- Carries one rotor of a folding drone and swings 120° about a vertical pin. 100,000 a year.
- Datum: hinge axis, x toward the motor, y toward the body when folded, z up from the ground.
- Hinge cheeks at z 10.3 and 20.3, reaching 12 mm from the axis. Body's flank at y 7.7 as far as x 105.5; from there it draws back, to y 9.5 from x 111.5 on.
- Steel bearing hub, 5.0 mm, with a flange 9.8 mm wide, 8.0 over two flats, 1.6 thick, underside z 14.9.
- The flange is the lower cam of the hinge's detent. The upper cam, 9.9 mm wide, reaches down to it from the upper cheek, and a spring presses it on with 36 to 57 N. A nylon washer, 8 mm wide, carries the arm at z 10.6.
- Open stop bears on y −4 at x 7 to 9. Folded rest bears on y 7.2 at x 26.5 to 32.5.
- Motor: axis (113.5, −3), seat z 12.9, three M2 threads on a 12 mm circle. Its 23 mm bell turns from 3.3 mm above the seat.
- Inside: driver board 58 x 12 x 1 mm, with leads from hinge to motor.
- Closed from below by a cover, with 1.7 mm tapping screws at (23.8, 1.6) and (88.2, 1.6), and by a lens under the motor, with two more at (114.8, −10.2) and (114.8, 4.2).
- Folded blades lie above z 27.
- Loads: 4 N up at the motor, or 20 N sideways by hand against the stop.

The arm has to house a 12 mm high board and still be cheap, so it is a PC-ABS channel, open underneath. The mould then needs no slide. With 1.3 mm walls, and the board on edge, the beam runs from z 7 to 22.5 and is 11.2 mm wide.

At the hinge it thins to a neck from z 10.6 to 20.0, with 0.3 mm to each cheek. The hand load bends this neck most: 20 x 104.5 = 2,090 N·mm on two side walls gives about 20 MPa, under half of yield. The steel hub is pressed into a 4.94 mm bore, and the flange's flats sit in a matching recess, so the arm can't turn on it. Ribs tie that tube to the knuckle.

Toward the motor the top slopes down to z 15.9. The pod is 23.6 mm wide, with a 3 mm deep well, so the bell turns 0.3 mm above the pod's edge. Bosses underneath take the screws of the parts that close it.

The model, in build123d:

```python
"""Right rear arm."""

from functools import cache
from math import asin, atan2, cos, pi, radians, sin, tan
from types import SimpleNamespace
from build123d import *

WALL, THIN_WALL, RIB = 1.4, 1.2, 1.0
DRAFT, DEEP_DRAFT = 1.0, 0.6
COVE = WALL / 2
ROOT = 0.4
SMALL_SCREW = SimpleNamespace(d=1.7, length=5, head=3.2, high=1.4, pilot=1.35, depth=4.6, clear=2.0, bore=3.5, boss=3.6, tower=5.7)
FOLD = 120
FRONT = SimpleNamespace(name="front", hinge=(29.0, -34.0), heading=88.6, way=-1, length=109.0, motor_y=0.0, sides=(-6.5, 6.5), knuckle=6.5, step=17.3,
                        bottom=41.0, top=57.7, neck=(43.7, 54.7), pod_top=53.3, spring_top=61.4, cap_seat=1.4, light_z=44.2,
                        cheek_screw=(26.5, -52.5), dowel=(34.2, -48.8), ribs=(90, 180, 270), lead_r=8.4)
REAR = SimpleNamespace(name="rear", hinge=(29.0, 60.5), heading=-90.0, way=1, length=113.5, motor_y=3.0, sides=(-7.2, 4.0), knuckle=7.2, step=12.5,
                       bottom=7.0, top=22.5, neck=(10.6, 20.0), pod_top=15.9, spring_top=28.3, cap_seat=0.4, light_z=8.0,
                       cheek_screw=(25.2, 73.6), dowel=(31.6, 71.2), ribs=(90, 180), lead_r=6.0)
ARM_WALL = 1.3
ARM_EDGE = 0.5
POD_R = 11.8
POD_FILLET = 3.0
RAMP = (20.5, 14.5)
WELL_DEEP, SEAT_THICK = 3.0, 1.6
COVER_GATE_X, GATE_RELIEF = 55, (4, 0.3)  # the arm's walls leave room for the stub of its cover's gate
CAP_SCREWS, CAP_WEB = [(1.3, -7.2), (1.3, 7.2)], 1.2  # a web ties each boss to the pod's wall
DRIVER_BOARD, DRIVER_FROM, DRIVER_Z, DRIVER_GRIP = (58, 12, 1.0), 27.0, 2.0, 1.2
HOLDER_HALF = 1.75
DETENT_SPRING = SimpleNamespace(wire=1.1, outer=7.7, coils=3, free=10.8, fitted=8.4)  # 36 N, and 57 N on the lobes' crest
CAM_D = 9.8
CAM_POCKET = 10.1
CAM_FLATS = 8.0
CAM_THICK = 1.6
CAM_HUB_D = 5.0
CAM_HUB_PRESS = 0.06
KNUCKLE_TUBE = 7.4
LOBE_TOP = 24
LOBE_SLOPE = (13, 0.4)
LOBE_RAMP = (22, 1.4)
LOBE_HIGH = LOBE_SLOPE[1] + LOBE_RAMP[1]
CAM_LIFT = 2 * (LOBE_SLOPE[1] + LOBE_RAMP[1] * (FOLD / 4 - LOBE_TOP / 2 - LOBE_SLOPE[0]) / LOBE_RAMP[0])
CAM_BASE = DETENT_SPRING.fitted + THIN_WALL + 2 * LOBE_HIGH - CAM_LIFT
MOTOR_SCREW_R = 6.0


def slope(angle):
    return tan(radians(angle))


def flipped(plan, x=1, y=1):
    return [(x * c[0], y * c[1], *c[2:]) for c in plan]


def oblong(x0, x1, y0, y1, radius=0):
    return [(x0, y0, radius), (x1, y0, radius), (x1, y1, radius), (x0, y1, radius)]


def centred(x, y, wide, long, radius=0):
    return oblong(x - wide / 2, x + wide / 2, y - long / 2, y + long / 2, radius)


def turned(plan, angle, x=0, y=0):
    c, s = cos(radians(angle)), sin(radians(angle))
    return [(x + p[0] * c - p[1] * s, y + p[0] * s + p[1] * c, *p[2:]) for p in plan]


def corners_of(plan):
    """Each corner with its radius, the ways in and out, and the angle by which the outline turns there, counter-clockwise."""
    if sum(a[0] * b[1] - a[1] * b[0] for a, b in zip(plan, plan[1:] + plan[:1])) < 0:
        plan = plan[::-1]
    for before, here, after in zip(plan[-1:] + plan[:-1], plan, plan[1:] + plan[:1]):
        at = Vector(*here[:2])
        into, out = (at - Vector(*before[:2])).normalized(), (Vector(*after[:2]) - at).normalized()
        yield at, here[2] if len(here) > 2 else 0, into, out, atan2(into.cross(out).Z, into.dot(out))


def outline(plan, z=0):
    """The face inside a plan, at height z."""
    bends = []
    for at, radius, into, out, turn in corners_of(plan):
        at, reach = at + Vector(0, 0, z), radius * tan(abs(turn) / 2)
        start, end, middle = at - into * reach, at + out * reach, None
        if radius:
            middle = at + (out - into).normalized() * (radius / cos(turn / 2) - radius)
        if bends and radius and bends[-1][3] == round(radius / turn * abs(turn), 6) and (bends[-1][2] - start).length < 1e-6:
            bends[-1][1:3] = start, end
        else:
            bends.append([start, middle, end, round(radius / turn * abs(turn), 6)])
    edges = []
    for (start, middle, end, _), after in zip(bends, bends[1:] + bends[:1]):
        if middle:
            edges.append(Edge.make_three_point_arc(start, middle, end))
        if (after[0] - end).length > 1e-6:
            edges.append(Edge.make_line(end, after[0]))
    return Face(Wire(edges))


def eye(x, y, radius, low, high, blend):
    """The corners of a round end about (x, y) on a bar that comes from -x between y = low and y = high."""
    below, above = (asin(min((h + blend) / (radius + blend), 1)) for h in (y - low, high - y))
    steps = [-pi + below + k * (2 * pi - below - above) / 3 for k in range(4)]
    far = radius / cos((steps[1] - steps[0]) / 2)
    ring = [(x + far * cos((a + b) / 2), y + far * sin((a + b) / 2), radius) for a, b in zip(steps, steps[1:])]
    throat = lambda angle, side, half: [(x - (radius - half * sin(angle)) / cos(angle), side, blend)] if angle < pi / 2 - 1e-6 else []
    return throat(below, low, y - low) + ring + throat(above, high, high - y)


def pad(plan, z0, z1, draft=DRAFT, mode=Mode.ADD, on=Plane.XY):
    block = extrude(outline(plan, z0), amount=abs(z1 - z0), dir=(0, 0, z1 - z0), mode=Mode.PRIVATE).solid()
    if draft:
        sides = [face for face in block.faces() if abs(face.normal_at().Z) < 0.5]
        block = block.draft(sides, Plane((0, 0, z0), z_dir=(0, 0, z1 - z0)), draft)
    add(on * block, mode=mode)


def pocket(plan, z0, z1, draft=DRAFT):
    pad(plan, z0, z1, draft, Mode.SUBTRACT)


def creases(part, least=25):
    """The edges at which two faces of a part meet at more than that angle."""
    beside = {}
    for face in part.faces():
        for edge in face.edges():
            beside.setdefault(edge, []).append(face)
    return [edge for edge, faces in beside.items() if len(faces) == 2 and faces[0].normal_at(edge @ 0.5).get_angle(faces[1].normal_at(edge @ 0.5)) > least]


def round_root(radius=ROOT, where=lambda middle: True):
    """Rounds the edges in which the last feature meets what was there."""
    fillet([edge for edge in edges(Select.NEW) if where(edge @ 0.5)], radius)


def post(x, y, d, z0, z1, draft=DRAFT, mode=Mode.ADD):
    end = d - 2 * abs(z1 - z0) * slope(draft)
    with Locations(Plane((x, y, z0), x_dir=(0.6, 0.8, 0), z_dir=(0, 0, z1 - z0))):
        if draft:
            Cone(d / 2, end / 2, abs(z1 - z0), align=(None, None, Align.MIN), mode=mode)
        else:
            Cylinder(d / 2, abs(z1 - z0), align=(None, None, Align.MIN), mode=mode)


def bore(x, y, d, z0, z1, draft=0):
    post(x, y, d, z0, z1, draft, Mode.SUBTRACT)


def coved_bore(x, y, d, z0, z1, draft=DRAFT):
    with BuildPart() as room:
        post(x, y, d, z0, z1, draft)
        fillet(room.edges().group_by(Axis.Z)[-1 if z1 > z0 else 0], COVE)
    add(room.part, mode=Mode.SUBTRACT)


def along_y(section, y0, y1, mode=Mode.ADD):
    """Extrudes a section of corners (x, z)."""
    extrude(Plane.XZ.offset(-y0) * outline(section), amount=y1 - y0, dir=(0, 1, 0), mode=mode)


def standing(x, y, d, tip, floor, draft=DEEP_DRAFT, mode=Mode.ADD):
    """A post on a level floor, with a radius at its root."""
    foot, under = d / 2 + abs(tip - floor) * slope(draft), floor + (0.1 if floor > tip else -0.1)
    section = [(0, tip), (d / 2, tip), (foot, floor, ROOT), (foot + ROOT + 0.05, floor), (foot + ROOT + 0.05, under), (0, under)]
    add(Pos(x, y) * Rot(0, 0, 53) * revolve(Plane.XZ * outline(section), Axis.Z, mode=Mode.PRIVATE), mode=mode)


def pilot_hole(screw, x, y, tip, way, depth=None):
    bore(x, y, screw.pilot, tip - 0.1 * way, tip + (depth or screw.depth) * way, DEEP_DRAFT)


def arm_plan(arm, wall=0):
    low, high = arm.sides[0] + wall, arm.sides[1] - wall
    pod = eye(arm.length, arm.motor_y, POD_R - wall, low, high, 0.6 if wall else POD_FILLET)
    return pod + flipped(eye(0, 0, arm.knuckle - wall, low, high, 0.6 if wall else 2), -1)[::-1]


def arm_middle(arm):
    return sum(arm.sides) / 2


def cover_screws(arm):
    return [(DRIVER_FROM - 3.2, arm_middle(arm)), (DRIVER_FROM + DRIVER_BOARD[0] + 3.2, arm_middle(arm))]


def motor_seat(arm):
    return arm.pod_top - WELL_DEEP


def motor_screws():
    return [turned([(MOTOR_SCREW_R, 0)], angle)[0] for angle in (0, 120, 240)]


def cam_key(play):
    """The round cam with two flats."""
    r, half = CAM_D / 2 + play, CAM_FLATS / 2 + play
    with BuildSketch() as key:
        Circle(r)
        Rectangle(3 * r, 2 * half, mode=Mode.INTERSECT)
    return key.sketch


@cache
def arm_beam(name):
    """A hollow beam, open underneath, from the hinge's knuckle to the motor's pod."""
    arm = FRONT if name == "front" else REAR
    x, y, seat = arm.length, arm.motor_y, motor_seat(arm)
    ramp_top, ramp_foot = (x - r for r in RAMP)
    cam_floor, cam_top = arm.spring_top - CAM_BASE - CAM_THICK, arm.spring_top - CAM_BASE - 0.1
    with BuildPart() as room:
        pad(arm_plan(arm, ARM_WALL), arm.bottom, arm.top)
        under_cam, under_neck, under_top = cam_floor - THIN_WALL, arm.neck[1] - ARM_WALL, arm.top - ARM_WALL
        ceiling = [(6.4, under_cam), (6.6, under_neck), (arm.step + ARM_WALL, under_neck), (arm.step + ARM_WALL + 0.2, under_top), (ramp_top - 0.5, under_top),
                   (ramp_foot - 0.5, arm.pod_top - ARM_WALL), (x - POD_R - 0.1, arm.pod_top - ARM_WALL), (x - POD_R + 0.1, seat - SEAT_THICK)]
        along_y([(-20, 0), (-20, under_cam), *((*corner, 0.9) for corner in ceiling), (x + 20, seat - SEAT_THICK), (x + 20, 0)], -30, 30, Mode.INTERSECT)
        fillet([edge for edge in creases(room.part) if edge.center().Z > arm.bottom + 0.1], ARM_WALL / 2)
        for (sx, sy), way in zip(cover_screws(arm), (1, -1)):
            ends = (sx - way * HOLDER_HALF, sx + way * (3.2 + DRIVER_GRIP))
            holder = [(ends[0], sy - HOLDER_HALF, HOLDER_HALF), (ends[1], sy - HOLDER_HALF), (ends[1], sy + HOLDER_HALF), (ends[0], sy + HOLDER_HALF, HOLDER_HALF)]
            pad(holder, arm.bottom + 2.7, arm.top, -DEEP_DRAFT, Mode.SUBTRACT)
            round_root()
        pad(oblong(DRIVER_FROM - 0.1, DRIVER_FROM + DRIVER_BOARD[0] + 0.1, arm_middle(arm) - 0.55, arm_middle(arm) + 0.55),
            arm.bottom + DRIVER_Z + DRIVER_BOARD[1] + 0.1, arm.bottom + 1, -DEEP_DRAFT)
        relief = arm.sides[1] - arm.sides[0] - 2 * (ARM_WALL - GATE_RELIEF[1])
        pad(centred(COVER_GATE_X, arm_middle(arm), GATE_RELIEF[0], relief), arm.bottom, arm.bottom + THIN_WALL + 0.4)
        for cx, cy in CAP_SCREWS:
            tip = arm.bottom + arm.cap_seat + THIN_WALL
            standing(x + cx, y + cy, SMALL_SCREW.boss, tip, seat - SEAT_THICK, mode=Mode.SUBTRACT)
            pad(centred(x + cx, y + cy * 1.3, CAP_WEB, 4), tip + 0.3, arm.top, -DEEP_DRAFT, Mode.SUBTRACT)
    with BuildPart() as beam:
        pad(arm_plan(arm), arm.bottom, arm.top)
        along_y([(-20, arm.neck[1]), (arm.step, arm.neck[1], ARM_WALL / 2), (arm.step + 0.1, arm.top + 1), (-20, arm.top + 1)], -30, 30, Mode.SUBTRACT)
        along_y([(ramp_top, arm.top), (ramp_foot, arm.pod_top), (x + 20, arm.pod_top), (x + 20, arm.top)], -30, 30, Mode.SUBTRACT)
        chamfer([e for e in beam.edges().group_by(Axis.Z)[-1] if e.length > 30], ARM_EDGE)
        add(room.part, mode=Mode.SUBTRACT)
        along_y([(-20, 0), (-20, arm.neck[0]), (arm.step, arm.neck[0]), (arm.step + 0.1, arm.bottom), (arm.step + 0.1, 0)], -30, 30, Mode.SUBTRACT)
        standing(0, 0, KNUCKLE_TUBE, arm.neck[0], under_cam, DRAFT)
        for angle in arm.ribs:  # ribs tie the cam's tube to the knuckle
            pad(turned(oblong(3, arm.knuckle - 0.7, -RIB / 2, RIB / 2), angle), arm.neck[0] + 0.4, cam_floor - 0.6, -DEEP_DRAFT)
        bore(0, 0, CAM_POCKET, cam_top, arm.neck[1] + 0.1, -DRAFT)
        extrude(Pos(0, 0, cam_floor) * cam_key(0.05), amount=CAM_THICK, mode=Mode.SUBTRACT)
        pocket(centred(0, 0, 2, CAM_FLATS + 1.2), cam_floor, cam_top + 0.1, -DRAFT)  # room for the cam's gate
        bore(0, 0, CAM_HUB_D - CAM_HUB_PRESS, cam_floor + 0.1, arm.neck[0] - 0.1)
        bore(0, 0, CAM_HUB_D + 0.8, cam_floor + 0.1, cam_floor - 0.5, 45)
        coved_bore(x, y, 2 * (POD_R - WALL), arm.pod_top + 0.1, seat)
        bore(x, y, 5.4, seat - SEAT_THICK - 0.1, seat + 0.1)
        pocket(centred(x - 7.4, y, 4, 5.4, 0.8), seat - SEAT_THICK - 0.1, seat + 0.1, 3)
        for mx, my in motor_screws():
            bore(x + mx, y + my, 2.3, seat - SEAT_THICK - 0.1, seat + 0.1)
        for sx, sy in cover_screws(arm):
            pilot_hole(SMALL_SCREW, sx, sy, arm.bottom + 2.7, 1, 8)
        for cx, cy in CAP_SCREWS:
            pilot_hole(SMALL_SCREW, x + cx, y + cy, arm.bottom + arm.cap_seat + THIN_WALL, 1, 8)
    return beam.part


result = mirror(arm_beam('rear'), Plane.XZ)
```
